A spraying drone shows its status by red, green and blue lamps, which must shine out through a window in its 2.8 mm thick nylon tail wall. The window is a trapezoid, 18 mm wide at its lower edge, 26 mm at its upper edge and 19 mm high, and opens outward by 1° a side. This part closes it against rain, sprayed chemicals and the evening hosing, spreads the light, and carries the lamps' circuit board, 30 x 24 x 1.6 mm, whose front face lies 6.5 mm inside the wall's outer face. We need 3,000 a year.

The part has to be window, seal and board carrier at once, so it is a clear cup moulded in a transparent nylon, PA PACM12, which resists the aromatic solvents in many crop sprays. Polycarbonate would be as clear, but those solvents craze and crack it, and a cracked lens lets water in to the board. The cup's skirt follows the trapezoid with about 0.1 mm of room and reaches 6.5 mm in from the wall's outer face, where the board is bonded to its edge.

Outside, a rim stands 1 mm beyond the window's outline. It stops the lens at the right depth and covers the bonded joint. The front is 1.7 mm thick and the skirt 1.6 to 1.9 mm, even enough to mould without sink marks. That leaves 6.8 mm between the board and the inside of the front for the lamps.

Five upright ribs, 0.4 mm high, spread the light sideways. Their flanks slope at 45°, so they leave the mould freely. The mould parts under the rim, and the hollow's corners are rounded by 0.9 mm.

The model, in build123d:

```python
"""Tail lens, of transparent nylon PA PACM12. z points out of the wall."""

import math
from build123d import *

DRAFT = 0.6
TAIL_LENS = [(-9, 0), (9, 0), (13, 19), (-13, 19)]
TAIL_LENS_BACK = 6.5
TAIL_LENS_ROUND = 0.9


def lean(height, angle=DRAFT):
    """How far a drafted wall of this height leans in."""
    return abs(height) * math.tan(math.radians(angle))


def rect(x0, x1, y0, y1):
    return [(x0, y0), (x1, y0), (x1, y1), (x0, y1)]


def inset(points, by):
    """The outline moved inward, with mitred corners."""
    area = sum(a[0] * b[1] - a[1] * b[0] for a, b in zip(points, [*points[1:], points[0]]))
    moved = []
    for k, p in enumerate(points):
        before, here, after = (Vector(q[0], q[1]) for q in (points[k - 1], p, points[(k + 1) % len(points)]))
        u, v = (here - before).normalized(), (after - here).normalized()
        shift = Vector(-u.Y - v.Y, u.X + v.X) * (math.copysign(1, area) * by / (1 + u.dot(v)))
        moved.append((p[0] + shift.X, p[1] + shift.Y))
    return moved


def outline(points, z=0, on=Plane.XY, corner=0):
    """A sketch through the points at height z over a plane, with rounded corners if wanted."""
    face = Face(Wire.make_polygon([(x, y, z) for x, y in points]))
    return on * (face.fillet_2d(corner, face.vertices()) if corner else face)


def stacked(points, levels, on=Plane.XY, corner=0):
    """A solid through levels (height, inset) of one outline."""
    if corner:
        return Solid.make_loft([outline(inset(points, by), z, on, corner - by).outer_wire() for z, by in levels], ruled=True)
    return faceted([[(*p, z) for p in inset(points, by)] for z, by in levels], on)


def faceted(rings, on=Plane.XY):
    sides = [[a[k - 1], a[k], b[k], b[k - 1]] for a, b in zip(rings, rings[1:]) for k in range(len(a))]
    return on * Solid(Shell([Face(Wire.make_polygon(f)) for f in (rings[0], *sides, rings[-1])])).fix()


def drafted(points, z0, z1, widest=0, angle=DRAFT, on=Plane.XY, corner=0):
    """An extrusion from z0 to z1 whose walls lean in from the height at which it is widest."""
    return stacked(points, [(z, lean(z - widest, angle)) for z in sorted({z0, min(max(widest, z0), z1), z1})], on, corner)


def cut(*solids):
    add(list(solids), mode=Mode.SUBTRACT)


hollow = stacked(TAIL_LENS, [(-TAIL_LENS_BACK - 1, 1.7), (0.3, 1.9)])
with BuildPart() as lens:
    add(stacked(TAIL_LENS, [(-TAIL_LENS_BACK, 0.15), (0, 0), (0, -1), (2, -0.4)]))
    add([drafted(rect(x - 0.8, x + 0.8, 2, 17), 2, 2.4, 2, 45) for x in range(-6, 7, 3)])
    cut(hollow.fillet(TAIL_LENS_ROUND, hollow.edges()))

result = lens.part
```
